A touch display is put into a sheet-metal housing from the front. Its bezel stops it going in too far; a holder at each end must stop it coming out again.

- Datum: centre of the display's rear face; x along its length, y across, depth measured forward.
- Display: ends at x 83, with M3 threads 6 mm deep in the rear at x 72, y ±20. The other end is the same, turned round.
- Housing: inner face at depth 14.8, window edge at x 83.5, side wall at x 122.8.
- Display with bezel: 0.35 kg. Allow ten times its weight as handling shock, 34 N outward, shared by both holders.
- Fitted from behind, inside a dry cabinet.
- Quantity: 240 a year.

A small angle does this: its plate screws to the display and its leg bears on the back of the housing. It is laser-cut from 1.2 mm DC01 steel, bent once and zinc-plated.

The leg reaches 14.8 mm forward from the plate's inner face, so plate and leg touch together. There is no nominal squeeze, and bend scatter decides how firmly the display sits. The leg's inner face is at x 89.8, leaving 6.3 mm of housing between it and the window.

The angle is 60 mm wide, with two 3.4 mm holes. Under 17 N, the lever from screws to leg is 18.4 mm, or 313 N mm. Across the holes 53.2 mm of width remains, so the bending stress is about 24 MPa, well within mild steel.

CAD program (FreeCAD, mm):

```python
"""Screen clamp. x and y as in the brief; z points forward, with the display's rear face at z = -16."""

import FreeCAD as App
import Part
from FreeCAD import Vector
from math import cos, radians, sin

CLEARANCE = {1.6: 1.8, 2: 2.4, 2.5: 2.9, 3: 3.4, 4: 4.5, 5: 5.5, 6: 6.6}

SHEET = 1.2
BEND = 2 * SHEET
DISPLAY = (166, 100, 16)
CLAMP_REACH, CLAMP_L, CLAMP_HOLES = 91, 60, [(72, -20), (72, 20)]


def make_screen_clamp():
    back = -DISPLAY[2] - SHEET
    x0 = CLAMP_HOLES[0][0] - 7
    y0 = -CLAMP_L / 2
    top = back + DISPLAY[2]
    bend_x, bend_z = CLAMP_REACH - BEND, back + BEND

    def at(x, z):
        return Vector(x, y0, z)

    def bend(r):
        """Quarter arc of the bend, from the sheet to the leg."""
        middle = at(bend_x + r * cos(radians(45)), bend_z - r * sin(radians(45)))
        return Part.Arc(at(bend_x, bend_z - r), middle, at(bend_x + r, bend_z)).toShape()

    section = Part.Wire([
        Part.makeLine(at(x0, back), at(bend_x, back)),
        bend(BEND),
        Part.makeLine(at(CLAMP_REACH, bend_z), at(CLAMP_REACH, top)),
        Part.makeLine(at(CLAMP_REACH, top), at(CLAMP_REACH - SHEET, top)),
        Part.makeLine(at(CLAMP_REACH - SHEET, top), at(CLAMP_REACH - SHEET, bend_z)),
        bend(BEND - SHEET),
        Part.makeLine(at(bend_x, back + SHEET), at(x0, back + SHEET)),
        Part.makeLine(at(x0, back + SHEET), at(x0, back)),
    ])
    clamp = Part.Face(section).extrude(Vector(0, CLAMP_L, 0))

    for x, y in CLAMP_HOLES:
        clamp = clamp.cut(Part.makeCylinder(CLEARANCE[3] / 2, SHEET + 2, Vector(x, y, back - 1)))
    return clamp


result = make_screen_clamp()
Part.show(result)
```
